The drive of a walking plush toy sits in a two-part box; this is the left part. Origin: crank axis on the toy's mid-plane; x left, y rear, z up, in mm.
- Meets the other part at x −4.5.
- Holds half a motor can, 25.1 long, 20.4 round, 15.4 over its flats: axis x −4.5, z 9.0, front face y 3.5. From its rear a 6.15 boss stands out 2.1, and a tag at x 3.1, z 10.7 stands out 4.
- Holds two 2 × 26 steel pins upright, ending at x 16.2, at (y −12.6, z 9.0) and (−13.8, −2.4). Pieces on them reach x 13.3 and 10.0; the second needs 0.7 beyond.
- Clears gears 23.8 across round the crank at x 6.9 to 9.7, 18.8 on the lower pin and 14.0 on the upper.
- Carries a 6.0 journal, x 13.2 to 17.5, loaded with 110 N.
- Locates in the body's wall, x 16.1 to 17.3, by holes of 14.15 round the crank and 3.15 at (22, 9). The wall is open at the pins, and at y −6 to 18.5, z 9.5 to 15.
- A lever, x 10.3 to 13.3, leaves upward between y −26 and −14. The rear edge of its slot, y −13.6, catches it while it is loose in assembly.
- Motor heat, 0.4 W, gets out.
- Room: y ±35, z −14.4 to 18.8, but only y ±28 below z −3.5, and only up to y 31 above z 16.8.
- 300,000 a year.

Parting on the motor's axis lets the can drop in sideways, with no undercut. That suits a deep ABS injection moulding with 1.2 mm walls. Two ribs, 1.6 mm thick, are notched to the can and its flats, so they also stop it turning.

Each pin is pressed into a 1.98 mm bore, 2.9 mm deep at the upper pin and 5.5 mm at the lower, lead-in included. Bosses run inward to just short of the running pieces, and outward to close the bores with 0.9 mm.

The crank's bearing is a 6.2 mm bore, 3.4 mm long: 110 / (6 × 3.4) = 5.4 MPa, light enough for greased plastic. A 14 mm ring round it and a 3 mm peg locate the box in the body's wall.

Windows in the side wall let the heat out, and a slot in the top passes the lever. Three lugs with 8 mm screw bosses carry small spigots that line up the other part.

The model, in FreeCAD:

```python
"""Gearbox case. Here z counts from 56 below the crank's axis, where the brief has its origin."""

import math
import FreeCAD as App
import Part
from FreeCAD import Vector

WALL = 0.9
DRAFT = 1
RIB_DRAFT = 0.6
PLAY = 0.2
STOUT = 1.2  # a wall that carries the gearbox, posts or bearings
EDGE_R, CORNER_R = 0.9, 0.4  # outside and inside
GATE_SCAR = 0.5  # the room that a running piece needs over its gate
PILOT_D = 1.8
BOSS_D, BOSS_L, SPIGOT_D, SPIGOT_H = 5, 8, 3.6, 0.8
MOTOR_D = 20.4
MOTOR_FLATS = 15.4
MOTOR_L = 25.1
MOTOR_BOSS = 6.15
MOTOR_TAGS = [(-7.6, -1.7), (7.6, 1.7)]
MODULE = 0.5
LEAVES = 10
MIDDLE_TEETH = 36
OUTPUT_TEETH = 46
CRANK = Vector(0, 0, 56)
MIDDLE_WAY, CROWN_WAY = 190, 84  # each gear's bearing from the one that it drives
MIDDLE = CRANK + App.Rotation(Vector(1, 0, 0), MIDDLE_WAY).multVec(Vector(0, MODULE * (LEAVES + OUTPUT_TEETH) / 2, 0))
CROWN = MIDDLE + App.Rotation(Vector(1, 0, 0), CROWN_WAY).multVec(Vector(0, MODULE * (LEAVES + MIDDLE_TEETH) / 2, 0))
MOTOR = Vector(-4.5, 3.5, CROWN.z)  # middle of its front face
GEAR_W = 2.8
OUTPUT_X = 6.9
MIDDLE_END = OUTPUT_X + GEAR_W + 0.3
PIN_D = 2
PIN_END = 16.2
PIN_GRIP = 0.02
HUB_D = 4.4
JOURNAL_D = 6
BEARING_X = 13.9
THRUST = 0.05  # the crown gear runs between the bark lever's hub and the cover, with three such gaps in all
BOX_X, BOX_TOP = 16, 74.1  # half the gearbox's width, and its top
BOX_OUTLINE = [(-25, 42.3, 10), (13.7, 42.3, 7), (13.7, 55.9, 0.6), (30.2, 55.9, 2.4), (30.2, BOX_TOP, 2.4), (-25, BOX_TOP, 5)]  # y, z, corner radius
BOX_SCREWS = [(-27.4, 66, 0), (-24.8, 44.6, 40), (22, 53.5, 90)]  # y, z, the way to the wall
BOX_RING, BOX_PEG = 14, (22, 65, 3)  # they locate it in the shells, and the crank passes through the ring's seat
CRADLE_Y, CRADLE_T = (16.5, 24.6), 1.6
BOX_VENTS = [(7, 15, 59, 71), (-8, 0, 66, 71), (-22, -17, 50, 69), (-13, 7, 44.8, 47.8)]  # y and z; they let the motor's heat out through the openings in the body's wall
BOX_SLOTS = [(-27, -23.2, 52, 61), (12, 15, 48.5, 53.5)]  # y and z, in its end walls
SHELL_X = 17.3
LEVER_X = 10.3
LEVER_T = 3
FORK_Y = -22
LEVER_STOP = -13.6  # the rear edge of the lever's slot, which catches the lever while it is loose in assembly
PILOT_MOUTH = PILOT_D + 0.08  # drafted to size at half its depth


def rounded(corners, x, inset=0):
    """A wire at x from square corners (y, z) or (y, z, radius), counterclockwise, moved inward by inset."""
    points = [Vector(x, corner[0], corner[1]) for corner in corners]
    bends = []
    for i, corner in enumerate(corners):
        a = (points[i] - points[i - 1]).normalize()
        b = (points[(i + 1) % len(points)] - points[i]).normalize()
        turn = a.cross(b).x  # 1 at an outer corner, -1 at an inner one
        at = points[i] + (b - a) * (turn * inset)
        radius = corner[2] - turn * inset if len(corner) > 2 else 0
        bends.append((at - a * radius, at + (b - a) * (radius * (1 - math.sqrt(0.5))), at + b * radius, radius))
    edges = []
    for i, (start, middle, end, radius) in enumerate(bends):
        edges.append(Part.LineSegment(bends[i - 1][2], start).toShape())
        if radius:
            edges.append(Part.Arc(start, middle, end).toShape())
    return Part.Wire(edges)


def oblong(y0, y1, z0, z1, radius=0):
    return [(y, z, radius) if radius else (y, z) for y, z in ((y0, z0), (y1, z0), (y1, z1), (y0, z1))]


def across(corners, x0, x1, draft=RIB_DRAFT, edge=0, inset=0):
    """A side-view outline drawn from x0 to x1, smaller toward x1; edge rounds its far end."""
    near = rounded(corners, x0, inset)
    if draft:
        taper = abs(x1 - x0) * math.tan(math.radians(draft))
        body = Part.makeLoft([near, rounded(corners, x1, inset + taper)], True, True)
    else:
        body = Part.Face(near).extrude(Vector(x1 - x0, 0, 0))
    if edge:
        body = body.makeFillet(edge, [e for e in body.Edges if abs(e.CenterOfMass.x - x1) < 0.001])
    return body


def pin(y, z, x0, x1, d, draft=RIB_DRAFT):
    """A boss or core pin, d across at x0 and smaller toward x1."""
    at, way, length = Vector(x0, y, z), Vector(x1 - x0, 0, 0), abs(x1 - x0)
    if draft:
        return Part.makeCone(d / 2, d / 2 - length * math.tan(math.radians(draft)), length, at, way)
    return Part.makeCylinder(d / 2, length, at, way)


def lead_in(y, z, x, way, d, size=0.3):
    """The chamfer at the mouth of a hole that runs along way."""
    return Part.makeCone(d / 2 + size, d / 2 - 0.1, size + 0.1, Vector(x, y, z), Vector(way, 0, 0))


def lug(y, z, toward, x, length):
    """A screw lug that stands outside a wall and joins it."""
    sections = []
    for end in (0, length):
        taper = end * math.tan(math.radians(RIB_DRAFT))
        r, root = BOSS_D / 2 - taper, 3.4 - taper
        arc = Part.Arc(Vector(end, 0, r), Vector(end, -r, 0), Vector(end, 0, -r)).toShape()
        sides = Part.makePolygon([Vector(end, 0, -r), Vector(end, root, -r), Vector(end, root, r), Vector(end, 0, r)])
        sections.append(Part.Wire([arc] + sides.Edges))
    body = Part.makeLoft(sections, True, True)
    body.rotate(Vector(0, 0, 0), Vector(1, 0, 0), toward)
    body.translate(Vector(x, y, z))
    return body


def fasten(body, screws, x):
    """Cores the lugs of a body: pilots with locating spigots."""
    body = body.fuse([pin(y, z, x, x - SPIGOT_H, SPIGOT_D, 5) for y, z, _ in screws])
    return body.cut([pin(y, z, x - SPIGOT_H, x + BOSS_L - 1, PILOT_MOUTH) for y, z, _ in screws])


BOX_IN = BOX_X - STOUT
MOTOR_REAR = MOTOR.y + MOTOR_L


def motor_room(x):
    length, width, height = MOTOR_L - 2, MOTOR_D + 1, MOTOR_FLATS + 0.1
    can = Part.makeCylinder(MOTOR_D / 2 + 0.05, length, Vector(x, MOTOR.y, MOTOR.z), Vector(0, 1, 0))
    return can.common(Part.makeBox(width, length, height, Vector(x - width / 2, MOTOR.y, MOTOR.z - height / 2)))


part = MOTOR.x
low, high = MOTOR.z - MOTOR_FLATS / 2 - 0.5, MOTOR.z + MOTOR_FLATS / 2 + 0.5
bulkhead = MOTOR.y - 1.5, MOTOR.y + 0.05

box = across(BOX_OUTLINE, part, BOX_X, DRAFT, EDGE_R)
box = box.fuse([lug(*screw, part, BOSS_L) for screw in BOX_SCREWS]).removeSplitter()
box = box.cut(across(BOX_OUTLINE, part, BOX_IN, DRAFT, CORNER_R, STOUT))
box = box.cut([across(oblong(*vent, 1.4), BOX_IN, BOX_X, 0) for vent in BOX_VENTS])
box = box.cut([across(oblong(*slot), part, BOX_IN - 2) for slot in BOX_SLOTS])
window = MOTOR_BOSS / 2 + 0.1  # for the motor's rear boss and tags
box = box.cut(across(oblong(MOTOR_REAR - 1, MOTOR_REAR + 3, MOTOR.z - window, MOTOR.z + window), part, part + MOTOR_TAGS[1][0] + WALL))

box = box.fuse([across(oblong(y - CRADLE_T / 2, y + CRADLE_T / 2, low, high), BOX_IN, part + 4) for y in CRADLE_Y]).removeSplitter()
box = box.cut(motor_room(part))  # cradle for a 130-size can
box = box.fuse(across(oblong(*bulkhead, MOTOR.z + window + 0.4, high), BOX_IN, part)).removeSplitter()
box = box.cut(across(oblong(FORK_Y - 4, LEVER_STOP, high - 3, high + 3), part, LEVER_X + LEVER_T + 0.5))  # the bark lever comes out here

for gear, end in ((CROWN, LEVER_X + LEVER_T + THRUST), (MIDDLE, PLAY + MIDDLE_END + GATE_SCAR)):
    # each ISO 2338 pin is pressed into the case, and so stands upright for the cover
    box = box.fuse([pin(gear.y, gear.z, BOX_IN, end, HUB_D), pin(gear.y, gear.z, BOX_X, PIN_END + WALL, HUB_D, 2)]).removeSplitter()
    box = box.cut(pin(gear.y, gear.z, end, PIN_END, PIN_D - PIN_GRIP, 0))
    box = box.cut(lead_in(gear.y, gear.z, end, 1, PIN_D))

box = box.fuse([pin(*BOX_PEG[:2], BOX_X, SHELL_X, BOX_PEG[2], 2), pin(CRANK.y, CRANK.z, BOX_X, SHELL_X, BOX_RING, 2)]).removeSplitter()
box = box.cut(pin(CRANK.y, CRANK.z, SHELL_X, BOX_X, BOX_RING - 2.1 * WALL, 2))
box = box.fuse([pin(CRANK.y, CRANK.z, BOX_IN, x, JOURNAL_D + PLAY + 2.1 * WALL, 2) for x in (BEARING_X, SHELL_X)]).removeSplitter()  # the crank's bearing
box = box.cut(pin(CRANK.y, CRANK.z, BEARING_X, SHELL_X, JOURNAL_D + PLAY, 0))
box = box.cut(lead_in(CRANK.y, CRANK.z, SHELL_X, -1, JOURNAL_D + PLAY, 0.2))
box = fasten(box, BOX_SCREWS, part)

result = box.removeSplitter()
Part.show(result)
```
